A hand-launched aircraft lands on a wheel and a tail skid, and this part takes the skid's load into the foam stern. The skid's strut ends in a flange against the part's front face, with two 4 mm pegs at 14 mm each side of the centre. Measured from the pegs' height, the skid touches the ground 122 mm below, with 45 N upward and 22 N sideways.

The foam has a 3.2 mm groove round the belly, 43 mm out on each side down to 1 mm above the pegs, and slanting in from there to 31 mm out at its floor, 11 mm below the pegs. Beneath that the fin is hollow, 14 mm wide, for another 49 mm, and the strut runs down in it. A tail connector's underside lies 32 mm above the pegs. A floor ahead braces the part with two tabs, 10 x 3 mm, centred 27 mm out and 1.5 mm below the pegs. Motor leads and cooling air pass through the middle, from 12 mm above the pegs. 300 a year.

Side load decides this one. 22 N at 122 mm is 2.7 N m, which the groove's two sides take as a couple. Each half of a crossbar then sees at most 1.35 N m. With 3 mm plywood and a bar 19 mm deep, that is 1,350 / (3 × 19² / 6) = 7.5 MPa. The 45 N upward add at most 22.5 × 43 = 970 N mm, or 5.4 MPa, and 13 MPa in all is still comfortable for birch.

The bar is therefore the main member, from the groove's floor to 8 mm above the pegs. Two arms, 9 mm wide, rise from its ends to the connector and are glued there, and the space between them stays open for leads and air. A stem, 13.8 mm wide, reaches 39 mm below the pegs and backs the strut inside the fin, so that the flange isn't the only bond.

Laser cutting gives the outline, the 4.2 mm peg holes and the 10.2 x 3.2 mm slots in one pass. The slots keep nearly 8 mm of wood above, and 4 mm at the lower outer corner.

The part in CadQuery (millimetres):

```python
"""Tail former. Takes the skid's strut, and spreads its load round the belly and into the tail connector. The motor's leads and air pass between its arms.
Drawn with x across and y up: the pegs' height is y = 123, and the front face is z = 3. In the fuselage's tables and in former_half, y runs aft instead."""

import math
import cadquery as cq

DRAFT = 1.5  # degrees, on moulded foam
LEAN = math.tan(math.radians(DRAFT))
PLY = 3  # birch plywood
GLUE = 0.1  # bond line
SIDES = (1, -1)  # port, starboard
HULL = [(46, 36, 119, 191, 2, 2), (56, 43, 113, 199, 2.5, 2.6), (70, 50, 108, 207, 3.2, 3.2), (100, 58, 99, 215, 4.5, 4), (140, 63, 90, 222, 6, 4.5),
        (200, 67, 80, 225, 5.5, 5), (280, 68, 70, 225, 4.5, 5), (390, 68, 66, 219, 4.5, 5), (460, 67, 69, 217, 5, 5), (540, 64, 79, 216, 5, 5),
        (600, 61, 83, 213, 5, 5), (660, 57, 87, 207, 5.5, 5), (730, 53, 94, 202, 6, 5), (815, 50, 103, 197, 6, 5), (890, 46, 112, 191, 5, 4.5),
        (930, 42, 118, 185, 4, 4), (948, 37, 123, 179, 3, 3)]
NOSE_Y, STERN_Y = HULL[0][0], HULL[-1][0]
BROW = [(NOSE_Y, 0), (56, 1.5), (70, 2.5), (110, 4), (190, 4), (250, 2), (330, 0), (STERN_Y, 0)]  # y and height of the ridge that runs from the dome along each shoulder of the nose
GROOVE_WALL = 6
FIN_HALF = 12
FIN_WALL = 5
STRUT_HALF = FIN_HALF - FIN_WALL - GLUE
STRUT_HEAD = (20, 115, 131, 2)
STRUT_PEG = (14, 123, 4)
TAIL_FORMER_Y, TAIL_FORMER_ARM, TAIL_FORMER_STEM, TAIL_FORMER_TAB = 838, 9, 84, (22, 32)
WING_Z = 212
LE = 388
TE = 600
ROOF_Z = 155
REAR_FLOOR_Z = 120


def between(rows, at):
    """The row whose first value is at, on curves through the rows that never overshoot them."""
    rates = [[(v - u) / (b[0] - a[0]) for u, v in zip(a, b)] for a, b in zip(rows, rows[1:])]
    slopes = [rates[0], *([2 * p * q / (p + q) if p * q > 0 else 0 for p, q in zip(a, b)] for a, b in zip(rates, rates[1:])), rates[-1]]
    k = min(max(sum(r[0] <= at for r in rows) - 1, 0), len(rows) - 2)
    h = rows[k + 1][0] - rows[k][0]
    t = (at - rows[k][0]) / h
    return [a + t * t * (3 - 2 * t) * (b - a) + t * (1 - t) * h * ((1 - t) * p - t * q) for a, b, p, q in zip(rows[k], rows[k + 1], slopes[k], slopes[k + 1])]


def both(half):
    """A symmetric outline from its half."""
    return [*half, *((-u, v) for u, v in reversed(half) if u)]


def former_half(y, grow=0):
    """Half the outline of a former, which sits in a groove of the foam. The tail's ends under the tail connector."""
    _, half, belly, top = (round(v) for v in between(HULL, y)[:4])
    w, low, high, corner = half - GROOVE_WALL - round(between(BROW, y)[1] / 2) + grow, belly + GROOVE_WALL - grow, top - GROOVE_WALL + grow, half // 4
    high = min(high, WING_Z - 3 + grow) if LE < y < TE else high
    rise = round(LEAN * (w - corner), 1)
    upper = [(w, ROOF_Z - GLUE + 6 * grow), (0, ROOF_Z - GLUE + 18 * grow)] if y == TAIL_FORMER_Y else [(w, high - corner), (w - corner, high - rise), (0, high)]
    return [(0, low), (w - corner, low + rise), (w, low + corner), *upper]


_, *rim, (half, top), _ = former_half(TAIL_FORMER_Y)
low, sill, (peg_x, peg_z, peg_d) = former_half(TAIL_FORMER_Y)[0][1], STRUT_HEAD[2], STRUT_PEG
inner = half - TAIL_FORMER_ARM
stem = [(STRUT_HALF - 2, TAIL_FORMER_STEM), (STRUT_HALF, TAIL_FORMER_STEM + 4), (STRUT_HALF, low + LEAN * STRUT_HALF)]
near, far = TAIL_FORMER_TAB

former = (
    cq.Workplane("XY")
    .polyline(both([*stem, *rim, (half, top), (inner, top), (inner, sill + 8), (inner - 8, sill)]))
    .close()
    .pushPoints([(side * peg_x, peg_z) for side in SIDES])
    .circle(peg_d / 2 + GLUE)
    # Slots for tabs, with room for glue.
    .pushPoints([(side * (near + far) / 2, REAR_FLOOR_Z + PLY / 2) for side in SIDES])
    .rect(far - near + 2 * GLUE, PLY + 2 * GLUE)
    .extrude(PLY)
)

result = former
```
